A folding stay holds up a camp cooker's lid. It needs the same small fastener in two places, so 100,000 a year.

- Place one is a pivot. A 1.5 mm thick steel link with a 5.3 mm hole must turn freely against a 1.5 mm bracket, whose 3.7 mm hole the fastener grips for good.
- Place two is a stop. The fastener is fixed in a 3.7 mm hole in one 1.5 mm link and stands across the next link, also 1.5 mm, in a notch 5.8 mm wide. It limits that link's swing and keeps it from lifting away.
- A bump on the lid puts about 180 N across the pivot.
- The stay folds every time the lid is used, outdoors and often damp, and is not oiled.

A plain rivet would clamp the link it should let turn, so this one has a shoulder. It is 5 mm thick and 1.75 mm long: the 1.5 mm link keeps 0.25 mm of end play however hard the tail is set. The 3.5 mm tail passes through the gripped piece and is upset to 5.5 mm behind it.

The head is 8 mm wide and only 0.8 mm high. It covers the 5.3 mm hole, and at the stop it overlaps the 5.8 mm notch by 1.1 mm a side, which keeps the links together.

The pivot's 180 N gives 180 / 9.6 = 19 MPa of shear in the tail. I choose 304 stainless because the joint moves, so a coating would wear off and the damp would get in. Cold heading forms head, shoulder and tail from wire.

The model, in OpenSCAD:

```openscad
/* Link rivet. */

$fn = 96;

LINK_T = 1.5;
SHOULDER = LINK_T + 0.25;
PIVOT_D = 5;
TAIL_D = 3.5;

HEAD_D = 8;
TAIL_HEAD_D = 5.5;
HEAD_T = 0.8;
FILLET_R = 0.5;

TAIL_TOP = SHOULDER + LINK_T;
TOP = TAIL_TOP + HEAD_T;

// Quarter arc, counterclockwise from angle a0
function quarter(c, r, a0, n = 24) =
    [for (i = [0 : n]) c + r * [cos(a0 + 90 * i / n), sin(a0 + 90 * i / n)]];

rotate_extrude()
    polygon(concat(
        [[0, -HEAD_T]],
        quarter([HEAD_D / 2 - FILLET_R, -HEAD_T + FILLET_R], FILLET_R, -90),
        [
            [HEAD_D / 2, 0],
            [PIVOT_D / 2, 0],
            [PIVOT_D / 2, SHOULDER],
            [TAIL_D / 2, SHOULDER],
            [TAIL_D / 2, TAIL_TOP],
            [TAIL_HEAD_D / 2, TAIL_TOP]
        ],
        quarter([TAIL_HEAD_D / 2 - FILLET_R, TOP - FILLET_R], FILLET_R, 0),
        [[0, TOP]]
    ));
```
